- The right-angled middle housing of a paint robot's wrist. It is swung by one joint and carries the next, 2.5 m from the shoulder, so grams count.
- Datum: the point where the two joints' axes cross.
- Incoming spindle: flange face 43 mm away, 92 across, nose 71.95; six 4.5 mm holes on an 81 circle at 45, 90, 135, 225, 270 and 315°, and a 3 mm dowel at 67.5°. Angles run from the side away from the bearing seat, anticlockwise as you face the housing's inlet.
- Outgoing bearing seat: face 51 mm away, spigot 71.95 by 12, eight 4.5 mm holes on an 83 circle from 22.5°.
- Inside: bevel gears up to 68.3 mm over the teeth on both axes, in grease. Their mesh is set by shims and must be reachable.
- Torque 75 N m coming in, 50 N m going out, at peak.
- Solvent and overspray outside.
- 300 a year.

Light, closed and square is what this housing needs. I sand-cast it in A356 as two round legs, 92 mm across, that meet in a mitre, and mill it from three sides.

The chamber is 73 mm across, which clears the gear teeth by 2.3 mm and leaves a 9.5 mm wall. That wall is thick enough for M4 threads in both end faces. Both mouths are bored 72 mm: the spindle's nose and the bearing seat's spigot centre there, so the gears' axes cross where they should. A 3 mm dowel clocks the spindle.

The outer corner of the mitre is cut off flat at 45 degrees. This opens an oval window onto the gears for shimming, and a thin plate closes it with four M3 screws. The flat lies 3 mm outside the point where the axes cross and the teeth reach 1.6 mm, so the plate clears them by 1.4 mm. Liquid gasket under the plate and on both end faces keeps grease in and solvent out. Two G1/8 ports on opposite sides let new grease in and old grease out.

The part in build123d (millimetres):

```python
"""Second knuckle."""

import math
from collections import namedtuple
from functools import cache
from build123d import *

FORE = 1510
J4_TO_J5 = 125
J5_TO_J6 = 130
STOCK = 3                                  # default machining stock; this casting has KNUCKLE_STOCK
LEAD = 0.5                                 # lead-in chamfer
PITCH = {3: 0.5, 4: 0.7, 5: 0.8, 6: 1, 8: 1.25, 10: 1.5, 12: 1.75, 9.7: 0.907, 16: 1.5, 16.7: 1.337, 36: 1.5}
CORE = {3: 2.5, 4: 3.3, 5: 4.2, 6: 5, 8: 6.8, 10: 8.5, 12: 10.2, 9.7: 8.8, 16: 14.5, 16.7: 15.25, 36: 34.5}
G1_8 = 9.7
DOWEL = (6, 20)
SMALL_DOWEL = (3, 10)
CLEAR = {3: 3.4, 4: 4.5, 5: 5.5, 6: 6.6, 8: 9, 10: 11, 12: 13.5}
COUNTERBORE = {3: 6.5, 4: 8, 5: 10, 6: 11, 8: 15, 10: 18, 12: 20}
X, Y, Z = Vector(1, 0, 0), Vector(0, 1, 0), Vector(0, 0, 1)
CENTRE = ((0, 0),)
Holes = namedtuple("Holes", "face at d depth kind head sunk", defaults=("through", 0, 0))
Seat = namedtuple("Seat", "face d depth cored fit at", defaults=(0, False, CENTRE))
Flat = namedtuple("Flat", "face x0 x1 y0 y1 stock", defaults=(STOCK + 1,))
Spigot = namedtuple("Spigot", "face d depth outer")
Pocket = namedtuple("Pocket", "face long wide depth corner")
Groove = namedtuple("Groove", "face d wide outer")


def sin(a):
    return math.sin(math.radians(a))


def cos(a):
    return math.cos(math.radians(a))


def face(normal, x=0, y=0, z=0):
    return Plane((x, y, z), Y if abs(normal.X) > 0.99 else X, normal)


def polar(r, *angles):
    return tuple((r * cos(a), r * sin(a)) for a in angles)


def ring(d, count, first=0):
    return polar(d / 2, *(first + 360 * k / count for k in range(count)))


def mirrored(at):
    """The same places, on the face that lies against this one."""
    return tuple((x, -y) for x, y in at)


def tapped(on, at, size, depth, through=False):
    return Holes(on, at, size, depth, "tapped through" if through else "tapped")


def clearance(on, at, size, depth, sunk=0):
    return Holes(on, at, CLEAR[size], depth, "through", COUNTERBORE[size] if sunk else 0, sunk)


def facing(on, d, cored=0, at=CENTRE, stock=STOCK + 1):
    return Seat(on.offset(stock), d, stock, cored, False, at)


def dowel_hole(on, at, dowel=DOWEL):
    """The hole that a dowel is pressed into."""
    return Holes(on, at, dowel[0], dowel[1] / 2, "reamed")


def slip_hole(on, at, dowel=DOWEL, depth=12):
    """The hole of the piece that slides onto a dowel."""
    return Holes(on, at, dowel[0] + 0.02, depth, "reamed")


def revolved(points):
    """A solid of revolution about Z from (radius, z) corners."""
    return Solid.revolve(Face(Wire.make_polygon([(r, 0, z) for r, z in points])), 360, Axis.Z)


def rod(on, d, z0, z1, d1=None):
    """A cylinder or cone along the normal of a face."""
    return on.location * revolved([(0, z0), (d / 2, z0), ((d1 or d) / 2, z1), (0, z1)])


def slab(on, z0, z1, size=3000):
    return Solid.make_box(size, size, z1 - z0, Plane(on.from_local_coords((-size / 2, -size / 2, z0)), on.x_dir, on.z_dir))


def pocket_room(f):
    with BuildPart(mode=Mode.PRIVATE) as room:
        with BuildSketch(Plane.XY.offset(-f.depth)):
            if f.wide > 2 * f.corner:
                RectangleRounded(f.long, f.wide, f.corner)
            else:
                SlotOverall(f.long, f.wide)
        extrude(amount=f.depth + 1)
    return room.part.solid()


def cutter(f):
    """The room that one feature takes out, about its own origin."""
    if isinstance(f, Flat):
        return Solid.make_box(f.x1 - f.x0, f.y1 - f.y0, f.stock, Plane((f.x0, f.y0, 0)))
    if isinstance(f, Pocket):
        return pocket_room(f)
    r = f.d / 2
    if isinstance(f, Groove):
        return revolved([(r, 0), (f.outer / 2, 0), (f.outer / 2, f.wide), (r, f.wide)])
    if isinstance(f, Spigot):
        return revolved([(r - LEAD, 0), (f.outer / 2, 0), (f.outer / 2, -f.depth), (r, -f.depth), (r, -LEAD)])
    if isinstance(f, Seat):
        mouth = [(r + LEAD, 0), (r, -LEAD)] if f.fit else [(r, 0)]
        return revolved([(0, 0), *mouth, (r, -f.depth), (0, -f.depth)])
    if f.kind == "tapped":
        core, end = CORE[f.d] / 2, f.depth + 2 * PITCH[f.d]
        return revolved([(0, 1), (r, 1), (r, -f.depth), (core, -f.depth), (core, -end), (0, -end)])
    mouth = [(0, 0), (f.head / 2, 0), (f.head / 2, -f.sunk), (r, -f.sunk)] if f.head else [(0, 1), (r, 1)]
    return revolved([*mouth, (r, -f.depth), (0, -f.depth - 0.3 * f.d * (f.kind == "blind"))])


def machine(*features):
    """Cuts the features from the part that is being built."""
    for f in features:
        with Locations(f.face), Locations(*getattr(f, "at", CENTRE)):
            add(cutter(f), mode=Mode.SUBTRACT)


FLARE_END = 1410
FLARE_D = 136
FLARE_PILOT = 95
COLLAR_R, COLLAR_CONE, COLLAR_GRIP = 63.5, (9, 24), 7
COLLAR_NEAR, COLLAR_FAR = (90, 135, 180, 225, 270), (-45, 0, 45)                    # the far three screws are turned round
COLLAR_DOWEL = polar(56, 202.5)
Bearing = namedtuple("Bearing", "bore d wide shoulder")                             # shoulder: the bore behind the outer ring
RB6013 = Bearing(60, 90, 13, 82)
RB4010 = Bearing(40, 65, 10, 58)


def counterbores(holes):
    return Seat(holes.face, holes.head, holes.sunk, at=holes.at)


Knuckle = namedtuple("Knuckle", "d chamber pilot inlet outlet screws size cover")
KNUCKLES = (Knuckle(116, 96, FLARE_PILOT, FORE - FLARE_END, 62, ring(106, 8, 22.5), 4, (90,)),
            Knuckle(92, 73, 72, 43, 51, ring(83, 8, 22.5), 4, (62, 118)),
            Knuckle(70, 49, 48, 37, 40, ring(64, 8, 22.5), 3, (62, 118)))
INLET, OUTLET = face(-X), face(Y)
OVAL = Plane((0, 0, 0), (1, 1, 0), (1, -1, 0)).offset(3)
BEAD_D = 76
KNUCKLE_STOCK = 2
OVAL_BUSH = (5, 10)
OVAL_BUSH_FOOT = (6.5, 0.8)
OVAL_GRIP = 20
OVAL_BACK = Plane(OVAL.offset(-OVAL_GRIP).origin, OVAL.x_dir, -OVAL.z_dir)
SPINDLE_SCREWS = (45, 90, 135, 225, 270, 315)
SPINDLE_DOWEL = 67.5
Spindle = namedtuple("Spindle", "runs_in apart track nose pcd")
SPINDLES = Spindle(RB6013, J4_TO_J5, 70, 3.5, 81), Spindle(RB4010, J5_TO_J6, 48, 9, 59)      # J4, J5; a seal runs on the track
COLLAR_HOLES = clearance(face(X, COLLAR_CONE[1] - KNUCKLES[0].inlet), polar(COLLAR_R, *COLLAR_NEAR), 5, COLLAR_CONE[1], COLLAR_CONE[1] - COLLAR_GRIP)


def oval_screws(k):
    r = (k.d + k.pilot) / 4                                                         # the middle of the wall
    return [((r / cos(45) - 3) * cos(a), side * r * sin(a)) for a in k.cover for side in (1, -1)]


def knuckle_ports(k):
    # Grease goes in at one and out at the other
    return [face(side * Z, 0, 0.3 * k.d, side * k.d / 2) for side in (1, -1)]


def knuckle_holes(k):
    return [tapped(on, CENTRE, G1_8, (k.d - k.chamber) / 2 + 1, True) for on in knuckle_ports(k)]


def spindle_joint(n):
    """The inlet face of the second or third knuckle, which lies on a spindle's flange."""
    return Plane((-KNUCKLES[n].inlet, 0, 0), -Y, -X)


def knuckle_cuts(n):
    k, stock = KNUCKLES[n], KNUCKLE_STOCK + 1
    mouth, cored = OUTLET.offset(k.outlet), k.pilot - 2 * KNUCKLE_STOCK
    screwed = tapped(OVAL, oval_screws(k), 3, 6) if n else Holes(OVAL, oval_screws(k), CLEAR[3], OVAL_GRIP + 1, "through", OVAL_BUSH_FOOT[0] + 0.3, OVAL_BUSH[1] + 0.5)
    cuts = dict(outlet=[facing(mouth, k.d + 10, cored, stock=stock), Seat(mouth, k.pilot, 15, cored, True), tapped(mouth, k.screws, k.size, (11, 9.5, 8)[n])],
                oval=[Flat(OVAL, -k.d * 0.72, k.d * 0.72, -k.d / 2 - 4, k.d / 2 + 4, stock), screwed])
    if n == 0:
        collar = INLET.offset(k.inlet)
        return dict(inlet=[facing(collar, FLARE_D + 4, cored, stock=stock), Seat(collar, k.pilot, 15, cored, True), tapped(collar, polar(COLLAR_R, *COLLAR_FAR), 5, 10),
                           clearance(collar, COLLAR_HOLES.at, 5, COLLAR_GRIP + 1), slip_hole(collar, mirrored(COLLAR_DOWEL), depth=10.5)], **cuts, collar=[counterbores(COLLAR_HOLES)],
                    crease=[facing(OVAL_BACK, 10, at=oval_screws(k), stock=40)])
    joint, r = spindle_joint(n), SPINDLES[n - 1].pcd / 2
    return dict(inlet=[facing(joint, k.d + 20, cored, stock=stock + 1), Seat(joint, k.pilot, 12, cored, True), tapped(joint, polar(r, *SPINDLE_SCREWS), 4, 10),
                       dowel_hole(joint, polar(r, SPINDLE_DOWEL), SMALL_DOWEL)], **cuts)


def mitred(d, inlet, outlet):
    """Two round legs that meet in a mitre."""
    joint = Plane((0, 0, 0), Z, (1, 1, 0))
    return (rod(INLET, d, -d, inlet) & slab(joint, -300, 0)) + (rod(OUTLET, d, -d, outlet) & slab(joint, 0, 300))


@cache
def knuckle_shell(n):
    k, stock = KNUCKLES[n], KNUCKLE_STOCK
    with BuildPart() as shell:
        add(mitred(k.d, k.inlet + stock, k.outlet + stock))
        if n == 0:
            rim, back = (k.inlet - z for z in COLLAR_CONE)
            add(INLET.location * revolved([(0, back), (k.d / 2 - 0.5, back), (FLARE_D / 2, rim), (FLARE_D / 2, k.inlet + stock), (0, k.inlet + stock)]))
        if n == 2:
            add(OUTLET.location * revolved([(0, k.outlet - 11), (k.d / 2 - 0.5, k.outlet - 11), (BEAD_D / 2, k.outlet - 3), (BEAD_D / 2, k.outlet + stock), (0, k.outlet + stock)]))
        add(slab(OVAL, stock, 200), mode=Mode.SUBTRACT)
    return shell.part


@cache
def knuckle_room(n):
    k, cored = KNUCKLES[n], KNUCKLES[n].pilot - 2 * KNUCKLE_STOCK
    with BuildPart() as room:
        add(mitred(k.chamber, k.inlet - (10 if n else 14), k.outlet - (7 if n else 10)))
        add([rod(INLET, cored, k.inlet - 15, k.inlet + 5), rod(OUTLET, cored, k.outlet - 15, k.outlet + 5)])
    return room.part


n = 1

with BuildPart() as housing:
    add(knuckle_shell(n))
    add(knuckle_room(n), mode=Mode.SUBTRACT)
    machine(*sum(knuckle_cuts(n).values(), []), *knuckle_holes(KNUCKLES[n]))

result = housing.part
```
